For the table tennis net we need the upright at each end. Heights are from the playing surface. The post is welded to the end of an arm, a channel 20 mm wide that reaches from 12.5 mm above the surface to 12 mm below it. From the arm's end there are 20 mm out to the line where the post must finish.

The net's end sleeve slides down over the post, fits 20 mm square, and stops on the arm at 12.5 mm. A plug with a 2 mm thick head closes the top, and the net's cord lies on it with its underside at 150.5 mm. The cord then runs down the outer face and is clamped under a thumb screw, with a 12 mm head, in an M3 rivet nut that grips 0.5 to 2 mm of sheet. Provide the place for that nut, clear of the sleeve. The cord pulls inward with up to 60 N. Indoors, 10,000 a year.

Square tube suits the sleeve, gives the arm a flat face to weld to and gives the rivet nut a flat seat. Stock 20 x 20 x 1.2 mm in S235 fills the 20 mm available.

Strength doesn't decide the wall. The cord's 60 N acts about 138 mm above the arm, which makes 8.3 Nm and only 16 MPa. The 1.2 mm wall sits within the rivet nut's grip.

The tube is sawn to 160.5 mm: from 12 mm below the surface, level with the arm's lower corner, to 148.5 mm above it, where the plug's 2 mm head brings the cord to 150.5. One 5.2 mm hole in the outer wall takes the nut, 3 mm above the surface. The screw's head then reaches up to 9 mm, clear of the sleeve at 12.5. The post is powder coated after it is welded to its arm.

The part in OpenSCAD (millimetres):

```openscad
// Net post.

$fn = 96;

TUBE_R = 2;
TUBE_WALL = 1.2;
TUBE = 20;
POST_DOWN = 12;
POST_TOP = 148.5;
CORD_UP = 3;
NUT_HOLE = 5.2;

module rounded_rect(width, height, r) {
    offset(r = r)
        square([width - 2 * r, height - 2 * r], center = true);
}

module tube(width, height, wall, length) {
    linear_extrude(height = length)
        difference() {
            rounded_rect(width, height, TUBE_R);
            rounded_rect(width - 2 * wall, height - 2 * wall, TUBE_R - wall);
        }
}

module nut_hole() {
    translate([0, 0, CORD_UP])
        rotate([0, 90, 0])
            cylinder(h = TUBE, d = NUT_HOLE);
}

module post() {
    difference() {
        translate([0, 0, -POST_DOWN])
            tube(TUBE, TUBE, TUBE_WALL, POST_DOWN + POST_TOP);
        nut_hole();
    }
}

post();
```
